A driverless parcel vehicle sees ahead through a 220 g three-lens camera, which needs a surround that holds it, fills the opening in the nose panel and keeps out rain to IP44 from -20 to 40 °C; 100 are needed a year. From the middle of the camera's upright front face, 183 x 42 mm on a body 24 mm deep, the 30 mm outer lenses lie 70 mm to each side, the 20 mm middle lens lies 4 mm down, all project 16 mm, and two ears for 2.9 mm screws lie 38 mm to each side and 24.5 mm up. The crowned panel's opening is 232 mm wide at its lower edge, 24 mm down, and 189 mm at its upper edge, 30 mm up, with corner radii of 10 mm. On the middle line the panel's outside lies about 27 mm ahead of the camera face at the lower edge, 23 mm at lens height and 14 mm at the upper edge; to the sides it curves back with a radius of 2 m, which makes 3 mm at the opening's lower corners.

The surround must fit a panel that curves and slopes, while the camera stands upright. At 100 a year I print it in PA12 powder, which makes the curved seat without a mould.

A rim overlaps the panel by 8 mm and stands 2 mm proud, with 0.1 mm under it for glue. Behind the rim, a plug passes through the opening with 0.5 mm of play all round.

The plug is hollowed in front of each lens. The outer recesses are 40 mm wide, 5 mm clear of the lens all round. A 3 mm back wall remains, with holes 0.6 mm larger than the lenses. A pocket 1 mm deep in its rear leaves 2 mm of it, and squeezes a 1.5 mm foam gasket against the camera, which is to keep water that enters the recesses outside. The screws cut their own thread in 2.3 mm holes, 10 mm deep, in the solid part above the lenses.

With these two screws alone, the gasket could open at its lower edge, because both sit above it. Soft foam squeezed by a third presses with about 0.02 N/mm² on 57 cm², 115 N in all, 24.5 mm below the screws. The ears end 5 mm above the screws, so each screw would have to hold 115 x 29.5 / 5 / 2 = 340 N for years, in a plastic that creeps. Under the camera the plug has only 2.5 mm, too little for a screw. So two posts stand beside the camera, 12 mm square, 98 mm to each side and 12 mm down, that end 0.5 mm short of the camera's back. In each, 95 mm from the middle, a hole like the upper two takes a 2.9 mm screw with a 12 mm washer that laps 2.5 mm over the camera's back. The washers hold 115 x 24.5 / 36.5 / 2 = 39 N each, which pulls their screws with about 70 N.

The part in FreeCAD (millimetres):

```python
"""Camera bezel. Its back wall closes round the lenses, and holds their gasket.
Drawn in the vehicle's coordinates: the middle of the camera's front face is at (0, -634, 1158), -y points ahead and z up."""

import FreeCAD as App
import Part
from FreeCAD import Vector
from math import acos, atan2, cos, hypot, radians, sin, sqrt, tan

WALL = 3
PANE = 2.5
BOND = 0.1
FOAM_GAP = 1
GLAZING_GAP = 2
WELL_GAP = 2.5
HALF_W, SHOULDER_R = 450, 155
ROOF_Z = 1304
ROOF_R = 1900
SEAM_Y = 505
ROOF_FALL = 11
ROWS = ((90, 830, 100, 4), (200, 852, 100, 3), (325, 858, 100, 3), (450, 822, 115, 4), (660, 758, 140, 6), (900, 700, 162, 9), (1160, 652, 175, 11), (1400, 615, 180, 12))
CROWN_R = 2000
BEZEL_OUTLINE, BEZEL_BACK_Y = ((-128, 1126), (128, 1126), (100, 1196), (-100, 1196)), -634
EYE_X, EYE_Z, EYE_D, EYE_SCREW = 70, 1158, 40, (38, 24.5)
EYE_POST, POST_W, POST_L, POST_SCREW_X = (98, -12), 12, 23.5, 95  # beside the camera, and 0.5 shorter than its body, so that the screws' washers press on its back
SIDES = (1, -1)


def outline(points, r, by=0):
    """A polygon in x and z, counter-clockwise, with its corners rounded by r, then grown by an offset."""
    corners = [Vector(x, 0, z) for x, z in points]
    normals = []
    for a, b in zip(corners, corners[1:] + corners[:1]):
        d = (b - a).normalize()
        normals.append(Vector(d.z, 0, -d.x))
    arcs = []
    for k, corner in enumerate(corners):
        n1, n2 = normals[k - 1], normals[k]
        centre = corner - (n1 + n2) * (r / (1 + n1.dot(n2)))
        middle = (n1 + n2).normalize()
        arcs.append([centre + n * (r + by) for n in (n1, middle, n2)])
    edges = []
    for arc, following in zip(arcs, arcs[1:] + arcs[:1]):
        edges.append(Part.Arc(*arc).toShape())
        edges.append(Part.LineSegment(arc[2], following[0]).toShape())
    return Part.Face(Part.Wire(edges))


def rect(x0, x1, z0, z1, r):
    return outline(((x0, z0), (x1, z0), (x1, z1), (x0, z1)), r)


def prism(face, a, b):
    """The face extruded from a to b along y."""
    return face.translated(Vector(0, a, 0)).extrude(Vector(0, b - a, 0))


def block(x0, x1, y0, y1, z0, z1):
    return Part.makeBox(x1 - x0, y1 - y0, z1 - z0, Vector(x0, y0, z0))


def rods(d, a, b, *centres):
    """Cylinders from a to b along y."""
    return [Part.makeCylinder(d / 2, b - a, Vector(x, a, z), Vector(0, 1, 0)) for x, z in centres]


def slope(angle):
    return tan(radians(angle))


def row_at(z):
    """Reach, corner radius and taper at any height, on smooth curves through the rows."""
    k = min(max(sum(row[0] <= z for row in ROWS) - 1, 0), len(ROWS) - 2)
    before, a, b, after = ROWS[max(k - 1, 0)], ROWS[k], ROWS[k + 1], ROWS[min(k + 2, len(ROWS) - 1)]
    h = b[0] - a[0]
    t = (z - a[0]) / h
    return [a[i] + (b[i] - a[i]) * t * t * (3 - 2 * t) + h * t * (1 - t) * ((1 - t) * (b[i] - before[i]) / (b[0] - before[0]) - t * (after[i] - a[i]) / (after[0] - a[0])) for i in (1, 2, 3)]


def outside(x, y, z):
    """About how far a point lies outside the nose: tapering sides, round corners and a crowned face, blended into the falling roof."""
    (reach, r, taper), x, y = row_at(z), abs(x), -y
    lean, centre = radians(taper), reach - CROWN_R
    swing = acos((HALF_W * cos(lean) + (SEAM_Y - centre) * sin(lean) - r) / (CROWN_R - r)) + lean
    dx, dy = x - (CROWN_R - r) * cos(swing), y - centre - (CROWN_R - r) * sin(swing)
    angle = atan2(y - centre, x)
    if angle > swing:
        wall = hypot(x, y - centre) - CROWN_R
    else:
        angle = max(atan2(dy, dx), lean)
        wall = dx * cos(angle) + dy * sin(angle) - r
    rise = z + (y - SEAM_Y) * slope(ROOF_FALL) - ROOF_Z + ROOF_R
    roof = hypot(x, rise) - ROOF_R
    u, v, c = wall + SHOULDER_R, roof + SHOULDER_R, cos(angle) * x / ROOF_R * 0.8 + sin(angle) * slope(ROOF_FALL)
    return sqrt((u * u + v * v - 2 * c * u * v) / (1 - c * c)) - SHOULDER_R if u > c * v and v > c * u else max(wall, roof)


def strike(start, way):
    """Where a line from inside meets the nose: how far along, and the surface's normal."""
    near, far = 0, 800
    for _ in range(22):
        t = (near + far) / 2
        point = [s + t * w for s, w in zip(start, way)]
        near, far = (near, t) if outside(*point) > 0 else (t, far)
    return t, Vector(*[outside(*[c + 0.1 * (i == k) for i, c in enumerate(point)]) - outside(*point) for k in range(3)]).normalize()


def end_ribs():
    """Upright sections that fan out from a line behind the seam."""
    y, ribs = -(SEAM_Y - 120), []
    for k in range(-24, 25):
        dx, dy = sin(radians(3.5 * k)), -cos(radians(3.5 * k))
        lines = [((0, y, z), (dx, dy, 0)) for z in range(100, 1000, 60)]
        lines += [((0, y, 1000), (dx * cos(radians(a)), dy * cos(radians(a)), sin(radians(a)))) for a in range(0, 85, 6)]
        ribs.append([(Vector(*start), Vector(*way), *strike(start, way)) for start, way in lines])
    return ribs


def end_body(ribs, inset):
    sections = []
    for rib in ribs:
        points = [start + way * (t - inset / normal.dot(way)) for start, way, t, normal in rib]
        foot = Vector(points[-1].x, points[-1].y, points[0].z)
        steps = [float(k) if k < 15 else 15 + 0.7 * (k - 15) for k in range(len(points))]
        curve = Part.BSplineCurve()
        curve.interpolate(Points=points, Parameters=steps)
        sections.append(Part.Wire([curve.toShape(), Part.LineSegment(points[-1], foot).toShape(), Part.LineSegment(foot, points[0]).toShape()]))
    return Part.makeLoft(sections, True, False, False, 8)


FASCIA_OUT = -WELL_GAP - PANE
VISOR_IN = FASCIA_OUT - GLAZING_GAP


def camera_face(margin=0):
    return rect(-91 - margin, 91 + margin, EYE_Z - 20.5 - margin, EYE_Z + 20.5 + margin, 4)


def camera_lenses(play, a, b):
    return rods(30 + play, a, b, (EYE_X, EYE_Z), (-EYE_X, EYE_Z)) + rods(20 + play, a, b, (0, EYE_Z - 4))


eyes = [(side * EYE_X, EYE_Z) for side in SIDES]
ribs = end_ribs()

behind = block(-150, 150, -700, -600, 1110, 1210)
behind = behind.cut(prism(outline(BEZEL_OUTLINE, 18, -8.5), -720, -590))
behind = behind.common(end_body(ribs, FASCIA_OUT - BOND))

bezel = prism(outline(BEZEL_OUTLINE, 18), -700, BEZEL_BACK_Y)
for side in SIDES:
    x, z = side * EYE_POST[0], EYE_Z + EYE_POST[1]
    bezel = bezel.fuse(block(x - POST_W / 2, x + POST_W / 2, BEZEL_BACK_Y, BEZEL_BACK_Y + POST_L, z - POST_W / 2, z + POST_W / 2))
bezel = bezel.common(end_body(ribs, VISOR_IN))

cuts = [behind, prism(rect(-26, 26, EYE_Z - 18, EYE_Z + 10, 6), -700, BEZEL_BACK_Y - WALL), prism(camera_face(0.3), BEZEL_BACK_Y - FOAM_GAP, -600)]
cuts += rods(EYE_D, -700, BEZEL_BACK_Y - WALL, *eyes)
cuts += camera_lenses(0.6, -700, -600)
cuts += rods(2.3, BEZEL_BACK_Y - 10, -600, *[(side * EYE_SCREW[0], EYE_Z + EYE_SCREW[1]) for side in SIDES])
cuts += rods(2.3, BEZEL_BACK_Y + POST_L - 10, -600, *[(side * POST_SCREW_X, EYE_Z + EYE_POST[1]) for side in SIDES])

result = bezel.cut(cuts)
Part.show(result)
```
